Design the antenna holder for a quadcopter's nose: it sits on two 5 mm posts, 21 mm apart, between plates 28 mm apart, and must come through crashes without breaking. It carries an SMA socket (1/4-36 thread, 8 mm hexagon, M2 flange holes 12.2 mm apart) facing forward, and ahead of that a receiver's T antenna lying crosswise, held by a small cable tie. The only loads are the antennas' weight and knocks. It works outdoors from -10 to 40 °C, and 2,000 are needed a year.

Knocks call for something that gives, so I choose TPU. It also does the fastening: two sleeves with 4.8 mm waists stretch over the posts, and a height of 28.2 mm is squeezed to 28 by the plates. No screws are needed.

Between the sleeves, a web carries a 14 mm wide pad that leans back by about 12°. A recess behind it leaves a 2.5 mm wall, square to the socket, and takes the hexagon. The socket's hole is cored level, so it is 6.7 mm instead of 6.5 to let the socket lean with the pad.

Two low prongs reach 31.5 mm ahead of the posts. The T antenna lies through their 6.2 × 4.8 mm eyes, and the tie through small slots further out.

At 2,000 a year moulding beats printing. The fork is moulded upright and drafted both ways from a parting 3.3 mm above its foot, with one slide for the eyes and one for the socket's holes.

The model, in CadQuery:

```python
"""Nose fork. Stands on its foot, about the middle between its two standoffs."""

import math
import cadquery as cq

GAP = 28
M2_FREE = 2.4
LEAD_IN = 0.4
OVERRUN = 1  # extra reach of the shapes that cut or trim the fork, so that they pass its faces
DRAFT, LEAST_DRAFT = 1, 0.6
STANDOFF_D = 5
FORK_POST = (10.5, -134.3)
SMA_D = 6.5  # SMA bulkhead socket, 1/4-36
FORK_SQUEEZE = 0.1  # by each plate
FORK_H = GAP + 2 * FORK_SQUEEZE
FORK_PARTING = 3.3  # drafted both ways from here
FORK_SLEEVE_D = 8.2
FORK_WAIST_D = STANDOFF_D - 0.2  # the sleeves stretch over the standoffs
FORK_WEB, FORK_WEB_Y = 3, -2.3
FORK_PAD_W = 14
FORK_PAD_TOP, FORK_PAD_KNEE, FORK_PAD_FOOT = -5.5, (-9.6, 8.5), -8.8  # (y, height)
FORK_PAD_LEAN = math.atan2(FORK_PAD_TOP - FORK_PAD_KNEE[0], FORK_H - FORK_PAD_KNEE[1])
FORK_PAD_WALL, FORK_RECESS_W = 2.5, 10  # a recess behind the pad seats the socket square, and takes its 8 mm hexagon
FORK_SMA_Z, FORK_SMA_FLANGE = 18.5, 12.2
FORK_SMA_D = SMA_D + 0.2  # the holes are cored level, and so much wider that the socket leans with the pad
PRONG_TIP_Y, PRONG_CREST_Y, PRONG_HEAD_Y = -31.5, -20.3, -18
PRONG_H, PRONG_TIP_H, PRONG_CREST_H, PRONG_STEPS = 6.3, 7.4, 10, 10
PRONG_PLAN = [(12.7, FORK_WEB_Y), (6.5, FORK_WEB_Y), (6.5, -8.5), (8.9, -11), (11.2, PRONG_TIP_Y), (15.8, PRONG_TIP_Y)]
PRONG_EYE_AT, PRONG_EYE = (-21.8, 3.9), (6.2, 4.8)
PRONG_SLOT_AT, PRONG_SLOT = (-28.2, 2.8), (3.6, 2.2)


def fork_block(plan, side=None):
    """A plan (x, y) drafted both ways from the fork's parting, and trimmed to a side view (y, height)."""
    parting = cq.Workplane("XY", origin=(0, 0, FORK_PARTING))
    upper = parting.placeSketch(plan).extrude(FORK_H - FORK_PARTING, combine=False, taper=LEAST_DRAFT)
    lower = parting.placeSketch(plan).extrude(-FORK_PARTING, combine=False, taper=LEAST_DRAFT)
    block = upper.union(lower)
    if side:
        block = block.intersect(cq.Workplane("YZ").polyline(side).close().extrude(FORK_H, both=True))
    return block


def socket_holes():
    """The room of the holes for the SMA socket and its flange, from before the pad to behind its wall."""
    middle = FORK_SMA_Z - FORK_PAD_WALL / 2 * math.sin(FORK_PAD_LEAN)
    flange = FORK_SMA_FLANGE * math.cos(FORK_PAD_LEAN)
    return (
        cq.Workplane("XZ", origin=(0, 0, middle))
        .circle(FORK_SMA_D / 2)
        .pushPoints([(0, -flange / 2), (0, flange / 2)])
        .circle(M2_FREE / 2)
        .extrude(OVERRUN - FORK_PAD_KNEE[0])
    )


def prong_eyes(reach):
    """The room of the eyes and tie slots, in line through both prongs and that far to each side of the middle."""
    return (
        cq.Workplane("YZ")
        .pushPoints([PRONG_EYE_AT])
        .slot2D(*PRONG_EYE)
        .pushPoints([PRONG_SLOT_AT])
        .slot2D(*PRONG_SLOT)
        .extrude(reach, both=True)
    )


def socket_recess():
    """The room behind the pad's wall; it is open above and below."""
    wall, slope = FORK_PAD_WALL / math.cos(FORK_PAD_LEAN), math.tan(math.radians(DRAFT))
    knee_y, knee_z = FORK_PAD_KNEE
    side = (
        cq.Workplane("YZ")
        .polyline([
            (knee_y + wall - knee_z * slope, 0), (OVERRUN, 0), (0, FORK_H),
            (FORK_PAD_TOP + wall, FORK_H), (knee_y + wall, knee_z)])
        .close()
        .extrude(FORK_PAD_W, both=True)
    )
    return (
        cq.Workplane("XY", origin=(0, FORK_WEB_Y, 0))
        .rect(FORK_RECESS_W + 2 * FORK_H * slope, FORK_PAD_W)
        .extrude(FORK_H, taper=DRAFT)
        .intersect(side)
    )


def sleeve_pins():
    """The room of the two bores, from their lead-ins at the fork's foot up to their waists."""
    waist = FORK_WAIST_D / 2
    mouth = waist + (FORK_H / 2 - LEAD_IN) * math.tan(math.radians(LEAST_DRAFT))
    return (
        cq.Workplane("XZ")
        .polyline([(0, 0), (mouth + LEAD_IN, 0), (mouth, LEAD_IN), (waist, FORK_H / 2), (0, FORK_H / 2)])
        .close()
        .revolve(360, (0, 0, 0), (0, 1, 0))
        .translate((FORK_POST[0], 0, 0))
        .mirror("YZ", union=True)
    )


tread, rise = (PRONG_CREST_Y - PRONG_TIP_Y) / (PRONG_STEPS + 1), (PRONG_CREST_H - PRONG_TIP_H) / PRONG_STEPS
steps = [corner for k in range(PRONG_STEPS, 0, -1) for corner in (
    (PRONG_TIP_Y + k * tread + rise / 2, PRONG_TIP_H + k * rise), (PRONG_TIP_Y + k * tread, PRONG_TIP_H + (k - 1) * rise))]
front = PRONG_TIP_Y - OVERRUN
prong = fork_block(cq.Sketch().polygon([*PRONG_PLAN, PRONG_PLAN[0]]), [
    (front, 0), (0, 0), (0, PRONG_H), (PRONG_HEAD_Y, PRONG_H), (PRONG_CREST_Y, PRONG_CREST_H), *steps, (front, PRONG_TIP_H)])
belly = FORK_PAD_KNEE[0] - (FORK_PAD_KNEE[1] - FORK_PARTING) * math.tan(math.radians(DRAFT))
pad = fork_block(cq.Sketch().rect(FORK_PAD_W, 2 * FORK_PAD_W), [
    (FORK_PAD_FOOT, 0), (FORK_WEB_Y, 0), (FORK_WEB_Y, FORK_H), (FORK_PAD_TOP, FORK_H), FORK_PAD_KNEE, (belly, FORK_PARTING)])
sleeve = fork_block(cq.Sketch().push([(FORK_POST[0], 0)]).circle(FORK_SLEEVE_D / 2))
web = fork_block(cq.Sketch().push([(0, FORK_WEB_Y)]).rect(2 * FORK_POST[0], FORK_WEB))
pins = sleeve_pins()
rooms = [pins, pins.mirror("XY", (0, 0, FORK_H / 2)), socket_recess(), socket_holes(), prong_eyes(FORK_H)]
fork = prong.union(sleeve).mirror("YZ", union=True).union(web).union(pad)
for room in rooms:
    fork = fork.cut(room)

result = fork
```
